The base stands under a floor robot and holds its vertical axis, J1. Zero is that axis at floor level, x forward, in mm.
- Floor: eight M20 anchors at (±213, ±170) and (±170, ±213).
- Top, z=220: gear unit, case Ø402, spigot Ø340×20, sixteen M12 on Ø378, the first at 11.25°. Its grease side faces down.
- Middle: a Ø70 cable tube turns in a 70×90×10 lip seal and ends at z=164.
- Rear, x=−354: connector plate 204×166, centred at z=85, M5 at (±93, ±75), (±93, 0), (0, ±75).
- Side, y=130: battery hatch 140×108, centred at x=−278, z=106, M5 at (0 and ±62, ±47). Keep its board apart from the 400 V leads.
- Below: sheet cover Ø416, six M5 on Ø404.
- Stop lever, 28 wide: M10 pivot at x=−315, z=254; at ±27.5° it pushes 45 kN into 10 mm rubber, 60 mm out. A Ø36 peg under the turning robot swings it; the peg circles 235 mm from J1 and reaches down to z=242.

Tilting moment 13,000 N m; IP54; 300 a year.

This piece has to be stiff and closed, and its weight does no harm on the floor, so I choose grey iron, sand-cast round one core and milled on its seats.

A round barrel carries the gear unit. Its wall is about 17.5 mm thick round the cable room, with six ribs running down to the feet. The tilting moment pulls each rearmost anchor with about 8 kN if the base tips on its front edge, which is light work for M20 and for feet 34.5 mm thick under the heads.

A floor across the barrel, from 166 to 186 mm, makes a cup for the grease and holds the lip seal. Below it the cable room opens to the rear and to the floor. The battery board gets a pocket 28 mm deep with an iron wall behind it.

The stop lever's post is cast in one with a spine to the barrel, and two wide ears take its push. Their strength in a crash is to be tested.

CAD program (build123d, mm):

```python
"""Base."""

import functools
import math
from typing import NamedTuple
from build123d import *

STOCK = 3  # on cast faces that are machined
DRAFT = 1.5
LEAD = 0.8  # lead-in chamfer of seats
SQUEEZE = 0.8  # of an O-ring's cord
PITCH = {3: 0.5, 4: 0.7, 5: 0.8, 6: 1, 8: 1.25, 10: 1.5, 12: 1.75, 16: 2}
CORE = {3: 2.5, 4: 3.3, 5: 4.2, 6: 5, 8: 6.8, 10: 8.5, 12: 10.2, 16: 14}
CLEAR = {3: 3.4, 4: 4.5, 5: 5.5, 6: 6.6, 8: 9, 10: 11, 12: 13.5, 16: 17.5, 20: 22}
X, Y, Z = Vector(1, 0, 0), Vector(0, 1, 0), Vector(0, 0, 1)


def polar(radius, *angles):
    return [(radius * math.cos(math.radians(a)), radius * math.sin(math.radians(a))) for a in angles]


def ring(radius, count, phase=0):
    return polar(radius, *(phase + 360 * k / count for k in range(count)))


def grid(xs, ys):
    return [(x, y) for x in xs for y in ys]


def facing(origin, normal, x_dir=X):
    return Plane(origin, x_dir=x_dir, z_dir=normal)


def outline(*corners):
    """A face on XY through corners (x, y) or (x, y, radius)."""
    area = sum(a[0] * b[1] - a[1] * b[0] for a, b in zip(corners, corners[1:] + corners[:1]))
    face = Face(Wire.make_polygon([c[:2] for c in (corners if area > 0 else corners[::-1])]))
    for x, y, radius in (c for c in corners if len(c) == 3):
        face = face.fillet_2d(radius, [face.vertices().sort_by_distance((x, y, 0))[0]])
    return face


def oblong(length, width, radius, at=(0, 0)):
    return outline(*((at[0] + i * length / 2, at[1] + j * width / 2, radius) for i, j in ((-1, -1), (1, -1), (1, 1), (-1, 1))))


def disc(radius, at=(0, 0)):
    return Face(Wire.make_circle(radius, Plane((*at, 0))))


def profile(*corners):
    """A half section (radius, z) to revolve about Z."""
    return Plane.XZ * outline(*corners)


def turned(*corners, on=Plane.XY):
    return on * Solid.revolve(profile(*corners), 360, Axis.Z)


def boss(face, on, height, edge=0, draft=DRAFT):
    """A face drawn up from a plane with draft, its top edge rounded."""
    solid = Solid.extrude_taper(face, (0, 0, height), draft) if draft else Solid.extrude(face, (0, 0, height))
    return on * (solid.fillet(edge, solid.faces().sort_by(Axis.Z)[-1].edges()) if edge else solid)


class Flat(NamedTuple):
    """A machined face: inside size (a diameter, or length, width and corner radius) all is cut away from height down to the plane. core is open as cast; root is the radius round the floor."""

    on: Plane
    size: float | tuple
    height: float = STOCK + 1
    core: float = 0
    root: float = 0

    def cutters(self):
        shape = oblong(*self.size) if isinstance(self.size, tuple) else disc(self.size / 2)
        return [boss(shape, facing(self.on.offset(self.height).origin, -self.on.z_dir, self.on.x_dir), self.height, self.root, 0)]


class Bore(NamedTuple):
    """A round seat sunk into the plane; one that fits is H7 and has a lead-in."""

    on: Plane
    d: float
    depth: float
    core: float = 0
    fit: bool = True

    def cutters(self):
        r = self.d / 2
        return [turned((0, -self.depth), (r, -self.depth), *([(r, -LEAD), (r + LEAD, 0)] if self.fit else [(r, 0)]), (0, 0), on=self.on)]


class Holes(NamedTuple):
    """Holes into the plane: "through", "blind", "tap" (d is the thread) or "ream"; sink is a counterbore (diameter, depth), cone the diameter of a countersink; the drill goes runout past the reamer."""

    on: Plane
    spots: list
    d: float
    depth: float
    kind: str = "through"
    sink: tuple = ()
    fine: float = 0
    runout: float = 1.5
    cone: float = 0

    @property
    def pitch(self):
        return self.fine or PITCH[self.d]

    @property
    def drill(self):
        """Diameter and full depth of the drilled hole."""
        if self.kind == "tap":
            return self.d - self.fine if self.fine else CORE[self.d], self.depth + 2 * self.pitch
        return (self.d - 0.2, self.depth + self.runout) if self.kind == "ream" else (self.d, self.depth)

    def cutters(self):
        r, (core, deep) = self.d / 2, self.drill
        mouth = [(self.sink[0] / 2, 0), (self.sink[0] / 2, -self.sink[1]), (r, -self.sink[1])] if self.sink else [(self.cone / 2, 0), (r, r - self.cone / 2)] if self.cone else [(r, 0)]
        end = [(0, -self.depth)] if self.kind == "through" else [(core / 2, -self.depth), (core / 2, -deep), (0, -deep - 0.3 * core)]
        hole = turned((0, 0), *mouth, (r, -self.depth), *dict.fromkeys(end))
        return [self.on * (Pos(spot) * hole) for spot in self.spots]


def machine(features):
    """Cuts the faces and seats, then all holes, from the part being built."""
    for feature in features.values():
        if not isinstance(feature, Holes):
            add(feature.cutters(), mode=Mode.SUBTRACT)
    if holes := [cutter for feature in features.values() if isinstance(feature, Holes) for cutter in feature.cutters()]:
        add(holes, mode=Mode.SUBTRACT)


class Reducer(NamedTuple):
    """The case's flange sits on z = 0, its spigot points to -z and the carrier's face lies at z = out_z. taps are (spots, thread, depth) in that face."""

    name: str
    ratio: int
    od: int
    flange: int
    spigot: int
    depth: int
    out_d: int
    out_z: int
    spots: list
    screw: int
    taps: tuple
    dowel: tuple
    sun: int  # diameter of the input gear
    kg: float
    hollow: int = 0  # bore of a hollow input
    o_ring: int = 0  # bore of the O-ring in the carrier's face
    port: tuple = ()  # grease port in that face
    spare: list = ()  # pin holes between the flange's screws

    def level(self, share):
        return round(share * (self.out_z + self.depth)) - self.depth

    @property
    def radii(self):
        """Bore of the case, bore of the main bearings, circle of the crankshafts."""
        bore = self.out_d / 2 + 0.4
        return bore, 0.88 * bore, (bore + self.sun / 2) / 2 - 0.5


DOWEL_D = 8
CORD = 3  # O-rings of the reducers
J1 = Reducer("hollow two-stage cycloidal reducer 402 mm, 43 to 1, 3140 N m, ground pilots", 43, 402, 70, 340, 20, 290, 76, ring(189, 16, 11.25), 12,
             ((polar(128, 32, 44, 136, 148, 171, 189, 248, 261, 279, 292), 12, 24),), polar(128, 205)[0], 110, 74, hollow=76, o_ring=220)
SEAL_70 = (70, 90, 10)


def case_seat(name, g, on, core, deep=2):
    """Bore for a reducer's case, and threads so many diameters deep; an O-ring lies in the corner under its spigot."""
    return {f"{name} spigot bore": Bore(on, g.spigot, g.depth + SQUEEZE * CORD, core), f"{name} case threads": Holes(on, g.spots, g.screw, deep * g.screw, "tap")}


def seal_seat(name, seal, on, wall, core=0):
    """A lip seal's bore, with the way for its shaft through the rest of the wall."""
    return {f"{name} seal bore": Bore(on, seal[1], seal[2] + 1, core), f"{name} shaft way": Bore(on.offset(-seal[2] - 1), seal[0] + 6, wall, core, False)}


def port(on, depth):
    return Holes(on, [(0, 0)], 10, depth, "tap", fine=1)


def shifted(plane, x, y, z=0):
    return Plane(plane.location * Pos(x, y, z))


BASE_H, BASE_R, BASE_WALL, BASE_FLOOR = 220, (212, 203), 17, (166, 186)
FOOT_H, FOOT = 36, ((70, 100), (100, 70), (228, 112, 8), (240, 135, 8), (240, 215, 8), (215, 240, 8), (135, 240, 8), (112, 228, 8))
ANCHORS = grid((-213, 213), (-170, 170)) + grid((-170, 170), (-213, 213))  # for M20 anchors
FOOT_DOWELS = grid((-205, 205), (-205, 205))  # only drilled, 8 mm; to be opened and reamed to 10 mm with the floor plate, for 10 mm dowels
RIB_ANGLES, RIB_TOP = (27, 63, 117, 243, 297, 333), 172
BOX_REAR, BOX_H, BOX_WALL = -354, 170, 13
BOX = ((BOX_REAR - 3 * STOCK, -106), (-303, -106, 20), (-265, -124, 20), (-120, -124), (-120, 124), (-265, 124, 20), (-303, 106, 20), (BOX_REAR - 3 * STOCK, 106))
WINDOW = (168, 138, 14)
POST_SIDE = ((-338, 90, 6), (-300, 94, 20), (-254, 113, 6))  # the stop post follows the facet of the box
POST_ROOM, POST_H, EAR_X, EAR_H, EAR_GAP, EAR_ROOT, SPINE_H = (52, 150, 12), 254, -296, 275, 70, 3, 210
DOG_X, DOG_NOSE, DOG_SWING, DOG_STRIKE = -315, 14, 27.5, 60  # pivot, half width, swing to each buffer, and how far out it meets it
BUFFER = (36, 17, 10)  # of the J1 stop
BASE_TOP = Plane.XY.offset(BASE_H)
BASE_REAR = facing((BOX_REAR, 0, BOX_H / 2), -X, -Y)
BASE_CUP = Plane.XY.offset(BASE_FLOOR[1] - 2)
DOG_SEAT = facing((DOG_X, 0, POST_H), Z)
DOG_SWUNG = {way: DOG_SEAT.rotated((0, 0, way * DOG_SWING)) for way in (-1, 1)}
BATTERY_SEAT, BATTERY_ROOM, BATTERY_DEEP = facing((-278, 130, 106), Y, -X), (112, 80, 10), 28  # walled off from the 400 V room
BATTERY_HATCH, BATTERY_SPOTS, BOARD_PLUG = (140, 108, 8), grid((-62, 0, 62), (-47, 47)), (-42, 0)
DRAIN = facing((0, BASE_R[1], BASE_FLOOR[1] + 4), Y)
EARTH_SEAT = facing((BOX_REAR + 34, 70, 34), -X, -Y)  # behind the connector plate, left bare
PLATE_SPOTS = [spot for spot in grid((-93, 0, 93), (-75, 0, 75)) if spot != (0, 0)]  # at the corners and in the middle of each edge, so that the gasket is pressed all round
FLOOR_SEAT, FLOOR_COVER_R, FLOOR_SPOTS = facing((0, 0, 9), -Z), 208, ring(202, 6, 30)
BASE_FEATURES = {
    "foot": Flat(facing((-58, 0, 0), -Z), (640, 510, 10)),
    "cover recess": Flat(FLOOR_SEAT, 2 * FLOOR_COVER_R + 2, FLOOR_SEAT.origin.Z, 2 * (BASE_R[0] - BASE_WALL - 1)),
    "cover threads": Holes(FLOOR_SEAT, FLOOR_SPOTS, 5, 12, "tap"),
    "top face": Flat(BASE_TOP, 2 * BASE_R[1] + 4, core=320),
    **case_seat("J1", J1, BASE_TOP, 320),
    "seal face": Flat(BASE_CUP, SEAL_70[1] + 10),
    **seal_seat("J1", SEAL_70, BASE_CUP, 10),
    "dog seat": Flat(shifted(DOG_SEAT, 18, 0), (110, EAR_GAP, 10), EAR_H - POST_H + 2, root=EAR_ROOT),
    **{f"ear {k}": Flat(shifted(swung, DOG_STRIKE, 0), (80, 2 * (DOG_NOSE + BUFFER[2]), 10), EAR_H - POST_H + 2, root=EAR_ROOT) for k, swung in enumerate(DOG_SWUNG.values(), 1)},
    "pivot thread": Holes(DOG_SEAT, [(0, 0)], 10, 20, "tap"),
    **{f"anchor seat {k + 1}": Flat(facing((*spot, FOOT_H - 1.5), Z), 40) for k, spot in enumerate(ANCHORS)},
    "anchor holes": Holes(Plane.XY.offset(FOOT_H - 1.5), ANCHORS, CLEAR[20], FOOT_H - 1.5),
    "foot dowel holes": Holes(Plane.XY.offset(FOOT_H), FOOT_DOWELS, DOWEL_D, FOOT_H + STOCK),
    "rear face": Flat(BASE_REAR, (236, 200, 10)),
    "plate threads": Holes(BASE_REAR, PLATE_SPOTS, 5, 12, "tap"),
    "earth seat": Flat(EARTH_SEAT, 22),
    "earth thread": Holes(EARTH_SEAT, [(0, 0)], 6, 12, "tap"),
    "battery face": Flat(BATTERY_SEAT, (BATTERY_HATCH[0] + 12, BATTERY_HATCH[1] + 12, 10), STOCK + 3),
    "battery pocket": Flat(BATTERY_SEAT.offset(-BATTERY_DEEP), BATTERY_ROOM, BATTERY_DEEP),
    "battery hatch threads": Holes(BATTERY_SEAT, BATTERY_SPOTS, 5, 12, "tap"),
    "battery lead hole": Holes(BATTERY_SEAT.offset(-BATTERY_DEEP), [BOARD_PLUG], 10, 16),
    "drain seat": Flat(DRAIN, 20),
    "grease drain": port(DRAIN, 10),
    "drain passage": Holes(DRAIN, [(0, 0)], 6, 46),
}


@functools.cache
def base_skin():
    floor, top, (low, high) = Plane.XY.offset(-STOCK), BASE_H + STOCK, BASE_R
    with BuildPart() as skin:
        add(boss(outline(*BOX), floor, BOX_H + STOCK, 6, 1))
        split(bisect_by=BASE_REAR.offset(STOCK), keep=Keep.BOTTOM)
        pad_top = BATTERY_SEAT.origin.Z + BATTERY_HATCH[1] / 2 + 3
        add(boss(oblong(BATTERY_HATCH[0] + 10, 44, 5, (BATTERY_SEAT.origin.X, BATTERY_SEAT.origin.Y + STOCK + 2 - 22)), floor, pad_top + STOCK, 2, 1))
        add(boss(oblong(130, 60, 8, (-240, 0)), Plane.XY.offset(BOX_H - 10), SPINE_H - BOX_H + 10, 5))  # spine from the stop post to the barrel
        plan, rear = outline(*POST_SIDE, *((x, -y, r) for x, y, r in POST_SIDE[::-1])), POST_SIDE[0][0] - 9
        add(boss(offset(plan, 6, mode=Mode.PRIVATE).face(), Plane.XY.offset(BOX_H - 10), 17, 3))
        post = boss(plan, Plane.XY.offset(BOX_H - 10), EAR_H - BOX_H + 10, 3, 1)
        add(post - Plane.XZ * Solid.extrude(Pos(0, 0, -BOX_H) * outline((EAR_X, POST_H - 4, 4), (EAR_X + 1, EAR_H + 5), (rear, EAR_H + 5), (rear, POST_H - 4)), (0, 0, 2 * BOX_H)))
        add(boss(disc(22, (DOG_X, 0)), Plane.XY.offset(POST_H - 10), 10 + STOCK))
        revolve(profile((0, -STOCK), (low + 10, -STOCK), (low + 9.5, 13, 3), (low, 15, 5), (high, top), (0, top)), Axis.Z)
        add([Rot(0, 0, turn) * boss(outline(*FOOT), floor, FOOT_H + STOCK, 4, 1) for turn in (0, 90, 180, 270)])
        rib = Solid.make_loft([Pos(0, 0, z) * oblong(reach - 190, thick, thick / 2 - 1, ((reach + 190) / 2, 0)).outer_wire() for z, reach, thick in ((-STOCK, 254, 20), (FOOT_H, 250, 18), (RIB_TOP, 207, 11))], True)
        add([Rot(0, 0, turn) * rib for turn in RIB_ANGLES])
        add(turned((0, BASE_FLOOR[1]), (J1.spigot / 2 - 7, BASE_FLOOR[1], 5), (J1.spigot / 2 - 5, top), (0, top)), mode=Mode.SUBTRACT)  # grease cup under the reducer
    return skin.part


@functools.cache
def base_room():
    """Open to the floor and to the connector plate."""
    with BuildPart() as room:
        revolve(profile((0, -STOCK), (BASE_R[0] - BASE_WALL, -STOCK), (BASE_R[1] - BASE_WALL + 2, BASE_FLOOR[0], 25), (0, BASE_FLOOR[0])), Axis.Z)
        add(boss(oblong(*WINDOW), facing((-150, 0, BOX_H / 2), -X, -Y), -150 - BOX_REAR + STOCK, draft=0))
        add(boss(oblong(160, 186, 20, (-200, 0)), Plane.XY.offset(BOX_WALL), BOX_H - 2 * BOX_WALL, 12))
        add(boss(oblong(*POST_ROOM, (EAR_X, 0)), Plane.XY.offset(BOX_H - 30), 82, 10))
        add(boss(oblong(34, 34, 9, (-8, -8)), EARTH_SEAT.offset(-24), 24 + STOCK, draft=0), mode=Mode.SUBTRACT)
    return room.part


with BuildPart() as base:
    add(base_skin())
    add(base_room(), mode=Mode.SUBTRACT)
    machine(BASE_FEATURES)

result = base.part
```
